Design the piece that ties a storage shelf to the rail beside it, used at four points of a trolley, 80 pieces a year. Measured from the centre line of the slot in the rail's vertical inner face, which takes M5 slot nuts, the shelf's underside is 20 mm higher, level with the rail's top; an M6 stud, 12 mm long, points down from the shelf 20 mm inward from the rail's face, and has a flange 7.5 mm in diameter and 1 mm thick at its root. The rails carry the shelf's weight, so this piece only keeps the shelf from lifting or shifting when the trolley is rolled over a sill: a jolt of 1 g on 18 kg of shelf and boxes gives 45 N at each point, in any direction, in a dry room.

Two faces at right angles have to be joined, each with one fixing point 20 mm from the corner. A strip of 2 mm DC01 steel, laser-cut, bent once and zinc-plated, does that without a tool of its own.

Both legs are 30 mm long outside and 20 mm wide, so each runs 10 mm past the centre of its hole. The upright leg has a 5.5 mm hole for an M5 screw into the slot nut. As the nut slides along the rail, the angle can be brought to the stud.

The other leg has an 8 mm hole. It passes the stud's 7.5 mm flange, so the leg lies flat against the shelf; a 6.6 mm hole would hold it 1 mm off. A washer under the nut bridges the hole.

If the shelf pulls inward with 45 N, the upright leg is stressed most at its hole, where 14.5 mm of width remain: 45 × 20 / (14.5 × 2²/6) = 93 N/mm², which this steel bears without yielding. The inside bend radius is 2 mm, equal to the thickness.

CAD program (build123d, mm):

```python
"""Shelf angle. The origin is on the rail's face, at the centre of the M5 hole; x points up, and z inward from the rail."""

import math
from build123d import *

LEFT = (-1, 0, 0)
UP = (0, 0, 1)
SIDES = (-1, 1)
CUT = Mode.SUBTRACT
SHEET = 1.5  # panels and guards; also their inside bend radius
CLEARANCE = {2.5: 2.9, 3: 3.4, 4: 4.5, 5: 5.5, 6: 6.6, 8: 9}
STUD_HOLE = 8
PROFILE = 40
HALF = PROFILE / 2
WIDTH = 560
LEG_X = WIDTH / 2 - HALF
INNER_X = LEG_X - HALF
SHELF_Z = 384
SHELF_RAIL_Z = SHELF_Z - HALF
DECK_SCREW_Y = 100
ANGLE_T, ANGLE_W, ANGLE_LEG = 2, 20, 30  # under the shelf


def span(half):
    return -half, half


def along(point, way, x_dir=None):
    """A place at point, with its z axis along way."""
    return Location(Plane(origin=point, x_dir=x_dir, z_dir=way))


SHELF_NUTS = [along((i * INNER_X, j * DECK_SCREW_Y, SHELF_RAIL_Z), (-i, 0, 0), UP) for i in SIDES for j in SIDES]
AT_SHELF_STUDS = [nut * along((HALF, 0, HALF), LEFT) for nut in SHELF_NUTS]


def rounds(d, zs, places=(Pos(),), mode=Mode.ADD):
    """Cylinders along the z axis of each place."""
    with Locations(*[place * Pos(0, 0, sum(zs) / 2) for place in places]):
        Cylinder(d / 2, abs(zs[1] - zs[0]), mode=mode)


def bore(d, zs, places=(Pos(),)):
    rounds(d, zs, places, CUT)


def outline(points):
    """A face within straight lines; a point's third number is the radius of that corner."""
    corners, edges, path = [Vector(p[0], p[1]) for p in points], [], []
    for k, point in enumerate(points):
        here = corners[k]
        if len(point) == 2:
            path.append([here])
            continue
        back, on = (corners[k - 1] - here).normalized(), (corners[(k + 1) % len(points)] - here).normalized()
        half = math.acos(back.dot(on)) / 2
        reach = point[2] / math.tan(half)
        path.append([here + back * reach, here + (back + on).normalized() * point[2] * (1 / math.sin(half) - 1), here + on * reach])
    for this, following in zip(path, path[1:] + path[:1]):
        edges += [Edge.make_three_point_arc(*this)] if len(this) == 3 else []
        edges.append(Edge.make_line(this[-1], following[0]))
    face = Face(Wire(edges))
    return face if face.normal_at().Z > 0 else -face


def prism(points, zs, plane=Plane.XY, mode=Mode.ADD):
    extrude(plane.offset(zs[0]) * outline(points), zs[1] - zs[0], dir=plane.z_dir, mode=mode)


def folded(points, zs, plane=Plane.XY, t=SHEET):
    """Bent sheet that lies left of a line through points. Bends have an inside radius of t, or the point's third number."""
    line = [Vector(p[0], p[1]) for p in points]
    ways = [(b - a).normalized() for a, b in zip(line, line[1:])]
    near, far = [], []
    for point, here, come, go in zip(points, line, ways[:1] + ways, ways + ways[-1:]):
        there = here + Vector(-come.Y - go.Y, come.X + go.X) * (t / (1 + come.dot(go)))
        turn, r = come.cross(go).Z, point[2] if len(point) == 3 else t
        radii = () if abs(turn) < 1e-6 else (r + t, r) if turn > 0 else (r, r + t)
        near.append((here.X, here.Y, *radii[:1]))
        far.append((there.X, there.Y, *radii[1:]))
    prism(near + far[::-1], zs, plane)


def seen_from(at, places):
    """Places of the product, in the coordinates of the piece that stands at at."""
    return [at.inverse() * place for place in places]


with BuildPart() as angle:
    folded([(HALF - ANGLE_LEG, 0), (HALF, 0), (HALF, ANGLE_LEG)], span(ANGLE_W / 2), Plane.XZ, ANGLE_T)
    bore(CLEARANCE[5], (0, ANGLE_T))
    bore(STUD_HOLE, (0, ANGLE_T), seen_from(SHELF_NUTS[0], AT_SHELF_STUDS[:1]))

result = angle.part
```
